This is the upper half of a folding quadcopter's motor arm. Dimensions in mm: hinge axis at x 0, motor axis at x 18, z from the floor.

- Hinge post: 3.5 across, with lands out to 3.7 at z 16.4, drafted 0.6°. A deck closes the hinge at z 20.8.
- A sprung tooth with flanks 35° from the rim presses toward the axis, 93° anticlockwise from the arm when open. The arm folds 93.5° clockwise and must click at both ends.
- Open stop: that spring's end, 1 past the tooth, 3.4 to 4.5 from the axis.
- Folded stop: the hull's side, 6.86 inboard of the hinge axis at z 17.5 and parallel to the tooth's push.
- Motor: can 6 × 14, top at z 24, with a boss 2.2 across above it.
- The lower half, closing at z 17.5, needs locating and holding.
- Two 0.5 leads rise at x 14.7 and must reach the hinge protected.
- Motor end load: 6.3 N upward or 5 N sideways.
- Quantity: 400,000 a year.

The open underside settles the shape: motor and leads both go in from below, so one straight-pull ABS mould can form the whole part.

The ring round the post is 6.2 mm across, with two V notches 93.5° apart for the tooth. A heel beside it meets the spring's end when the arm is open. Folded, the motor axis lies 18 × sin 6.5° = 2.04 mm inboard of the hinge axis, so a band 4.8 mm in radius round the pod reaches 6.84 mm, and the hull's side stops it 0.02 mm further on.

The beam widens from 4 mm to 5.2 mm at the pod. A groove 0.6 mm wide and 1.5 mm deep carries the leads one above the other, bends past the screw and goes round the ring. With 6.3 N upward at the motor, the hollow beam at x 7 sees 69 N·mm, about 15 MPa, without help from the lower half.

The motor seat is 6.1 mm, and four crush ribs centre the can. Four lips at the top keep it from passing through. A spigot at x 11.2 locates the lower half, and a 0.9 mm pilot through it takes one screw.

The part in FreeCAD (millimetres):

```python
"""Arm A. Folds toward its -y: front right and rear left."""

import math
import FreeCAD as App
import Part
from FreeCAD import Vector

THIN = 0.9
DRAFT, RIB_DRAFT = 1.0, 0.6
GAP, LEAD = 0.1, 0.3  # between mouldings; lead-in chamfers
ARM_LENGTH, ARM_SWEEP, FOLD = 18, 3, 93.5
ARM_LOW = 16.4
ARM_SEAM = 17.5
ARM_TOP = 20.7
SMALL_PILOT = 0.9
RING_R, RING_BORE = 3.1, 3.7  # post and bore have the same draft
FINGER_Y = 3.15
FINGER_TIP = 1.0
NOTCH_DEPTH = 0.35
TOOTH_SIDE = 1.15
TOOTH_FLANK = 35
PRELOAD = 0.2
HEEL_GAP = 0.03  # lets the tooth seat on both flanks before the heel meets the spring's end
BEAM_ROWS = [(0, 2), (7, 2), (10, 2.6), (16, 2.6)]  # x, half width
FOOT_SCREW_X = 11.2
SPIGOT_D = 2.1
SPIGOT_DEEP = 0.4
FOOT_PILOT_TOP = 20
CHANNEL_W, CHANNEL_TOP, CHANNEL_X, WAY_W = 1.5, 19, (6.5, 9), 0.6
WAY = [(14.7, 0), (12.2, -1.4), (10.1, -1.4), (8.1, -0.3), (4.9, -0.3)]  # plan of the leads' groove, from where they rise past the screw
WRAP_R, WRAP_ANGLES, GUARD_R, GUARD_END = 3.05, (-57, -150), 4.3, -75  # it goes on round the ring, at first behind a guard
POD_R, POD_TOP, CROWN_SLOT, CROWN_LOW, CROWN_BORE = 4.2, 24.9, 2.4, 23.2, 4.4
BAND_R, BAND_TOP = 4.8, 19.6  # stops a propeller guard's ring, and meets the hull's side when the arm is folded
MOTOR_TOP = 24
MOTOR_SEAT = 6.1
CRUSH_BORE, CRUSH_D, CRUSH_LENGTH = 5.9, 0.6, 2.4  # ribs that centre the can; their bore is this or up to 0.05 less


def slope(degrees):
    return math.tan(math.radians(degrees))


def both_sides(points):
    """A closed outline from its right half."""
    return [*points, *((-x, y) for x, y in reversed(points) if x)]


def outline(points):
    """A closed polygon through 3D points."""
    return Part.makePolygon([*points, points[0]])


def rise(points, z0, z1):
    """An outline drawn at z0 and carried up to z1."""
    return Part.Face(outline([Vector(x, y, z0) for x, y in points])).extrude(Vector(0, 0, z1 - z0))


def rib(x0, x1, y0, y1, z0, z1):
    return Part.makeBox(x1 - x0, y1 - y0, z1 - z0, Vector(x0, y0, z0))


def turned(points, x=0.0, y=0.0):
    """An (r, z) outline turned about the upright through x, y."""
    face = Part.Face(outline([Vector(x + r, y, z) for r, z in points]))
    return face.revolve(Vector(x, y, 0), Vector(0, 0, 1), 360)


def boss(x, y, d, z0, z1, tip=0.0):
    """A round boss or pin, d across, with a chamfer at z1."""
    r, way = d / 2, math.copysign(1, z1 - z0)
    return turned([(0, z0), (r, z0), *([(r, z1 - way * tip), (r - tip, z1)] if tip else [(r, z1)]), (0, z1)], x, y)


def bore(x, y, d, z0, z1, lead=0.0, draft=0.0):
    """A hole, d across halfway from its mouth at z0 to z1."""
    way, flare = math.copysign(1, z1 - z0), abs(z1 - z0) / 2 * slope(draft)
    mouth = [(d / 2 + lead, z0), (d / 2 + flare, z0 + way * lead)] if lead else [(d / 2 + flare, z0)]
    return turned([(0, z0), *mouth, (d / 2 - flare, z1), (0, z1)], x, y)


def polar(r, degrees, x=0.0, y=0.0):
    return x + r * math.cos(math.radians(degrees)), y + r * math.sin(math.radians(degrees))


def arc(r, start, end):
    """An arc about the hinge's axis, at the seam."""
    return Part.Arc(*(Vector(*polar(r, angle), ARM_SEAM) for angle in (start, (start + end) / 2, end))).toShape()


def v_outline(degrees, depth):
    """The V of the detent, pointing at the hinge's axis from that direction."""
    tip = polar(RING_R - depth, degrees)
    return [tip, *(polar(TOOTH_SIDE, degrees + side * (90 - TOOTH_FLANK), *tip) for side in (1, -1))]


def crown_slots():
    return [rib(ARM_LENGTH - half_x, ARM_LENGTH + half_x, -half_y, half_y, CROWN_LOW, POD_TOP + 1)
            for half_x, half_y in ((CROWN_SLOT / 2, POD_R + 0.5), (POD_R + 0.5, CROWN_SLOT / 2))]


def crush_ribs(angles, z0, z1):
    """Ribs in the motor's seat, from its blind end at z0 to their lead-in at z1."""
    return [boss(*polar((CRUSH_BORE + CRUSH_D) / 2, angle, ARM_LENGTH), CRUSH_D, z0, z1, tip=0.2) for angle in angles]


def lead_groove(radius=2.5):
    """The middle of the leads' groove in arm A, seen from above."""
    points = [Vector(x, y, ARM_SEAM) for x, y in [*WAY, polar(WRAP_R, WRAP_ANGLES[0])]]
    edges, start = [], points[0]
    for before, corner, after in zip(points, points[1:], points[2:]):
        u, v = (before - corner).normalize(), (after - corner).normalize()
        half = u.getAngle(v) / 2
        first = corner + u * (radius / math.tan(half))
        last = corner + v * (radius / math.tan(half))
        middle = corner + (u + v).normalize() * (radius / math.sin(half) - radius)
        edges += [Part.LineSegment(start, first).toShape(), Part.Arc(first, middle, last).toShape()]
        start = last
    edges += [Part.LineSegment(start, points[-1]).toShape(), arc(WRAP_R, *WRAP_ANGLES)]
    return Part.Wire(edges)


def ring_bore(z0, z1):
    """The part of the hinge's drafted bore from z0 up to z1."""
    return bore(0, 0, RING_BORE - (z0 + z1 - 2 * ARM_LOW) * slope(RIB_DRAFT), z0, z1, LEAD, RIB_DRAFT)


def arm_ways():
    """The leads' groove, the room in which they bend over as they rise from the lower half, and the beam's hollow."""
    way = CHANNEL_W / 2
    plan = Part.Face(lead_groove().makeOffset2D(WAY_W / 2))
    return [
        plan.extrude(Vector(0, 0, CHANNEL_TOP - ARM_SEAM)),
        rise([(ARM_LENGTH - 2, way), (FOOT_SCREW_X + 2.2, way), (FOOT_SCREW_X + 0.9, WAY[1][1]), (FOOT_SCREW_X + 2.2, WAY[1][1]), (ARM_LENGTH - 2, -way)], ARM_SEAM, CHANNEL_TOP),
        rib(*CHANNEL_X, -way, way, ARM_SEAM, CHANNEL_TOP),
    ]


top_r, step, stop = POD_R - (POD_TOP - ARM_SEAM) * slope(DRAFT), ARM_TOP - 0.6, FINGER_TIP + HEEL_GAP

beam = Part.makeLoft([
    outline([Vector(x, y, z) for y, z in both_sides([(half, ARM_SEAM), (half - 0.04, ARM_TOP - 0.5), (half - 0.5, ARM_TOP)])])
    for x, half in BEAM_ROWS], True, True)
ring = boss(0, 0, 2 * RING_R, ARM_SEAM, ARM_TOP)
heel = [(stop, 2), (stop, FINGER_Y + PRELOAD + THIN), (stop + THIN, FINGER_Y + PRELOAD + THIN), (4.8, 1.6), (3, 1)]
heel = rise([polar(math.hypot(x, y), math.degrees(math.atan2(y, x)) + ARM_SWEEP) for x, y in heel], ARM_SEAM, step)

# the guard covers the leads and braces the beam's root
rim = arc(GUARD_R, GUARD_END, WRAP_ANGLES[0])
sides = Part.makePolygon([
    Vector(*polar(GUARD_R, WRAP_ANGLES[0]), ARM_SEAM),
    Vector(5, 0.3 - BEAM_ROWS[0][1], ARM_SEAM),
    Vector(0, 0, ARM_SEAM),
    Vector(*polar(GUARD_R, GUARD_END), ARM_SEAM)])
guard = Part.Face(Part.Wire([rim, *sides.Edges])).extrude(Vector(0, 0, step - ARM_SEAM))

pod = turned([(0, ARM_SEAM), (BAND_R, ARM_SEAM), (BAND_R - GAP, BAND_TOP), (POD_R - GAP / 2, ARM_TOP - 0.2),
              (top_r, POD_TOP - 1.2), (top_r - 0.25, POD_TOP - 0.5), (top_r - 0.8, POD_TOP), (0, POD_TOP)], ARM_LENGTH)

arm = beam
for piece in (ring, heel, guard, pod):
    arm = arm.fuse(piece).removeSplitter()

arm = arm.cut(bore(ARM_LENGTH, 0, MOTOR_SEAT, ARM_SEAM, MOTOR_TOP, LEAD, RIB_DRAFT))
for piece in crush_ribs(range(45, 360, 90), MOTOR_TOP, MOTOR_TOP - CRUSH_LENGTH):
    arm = arm.fuse(piece)
arm = arm.removeSplitter()

cuts = [bore(ARM_LENGTH, 0, CROWN_BORE, MOTOR_TOP, POD_TOP), *crown_slots(), ring_bore(ARM_SEAM, ARM_TOP)]
for turn in (0, FOLD):
    cuts.append(rise(v_outline(90 + ARM_SWEEP + turn, NOTCH_DEPTH), ARM_SEAM, ARM_TOP))
cuts += arm_ways()
for piece in cuts:
    arm = arm.cut(piece)

arm = arm.fuse(boss(FOOT_SCREW_X, 0, SPIGOT_D, ARM_SEAM, ARM_SEAM - SPIGOT_DEEP, tip=GAP))  # clocks the lower half
arm = arm.cut(bore(FOOT_SCREW_X, 0, SMALL_PILOT, ARM_SEAM - SPIGOT_DEEP, FOOT_PILOT_TOP, 0.15))

result = arm.removeSplitter()
Part.show(result)
```
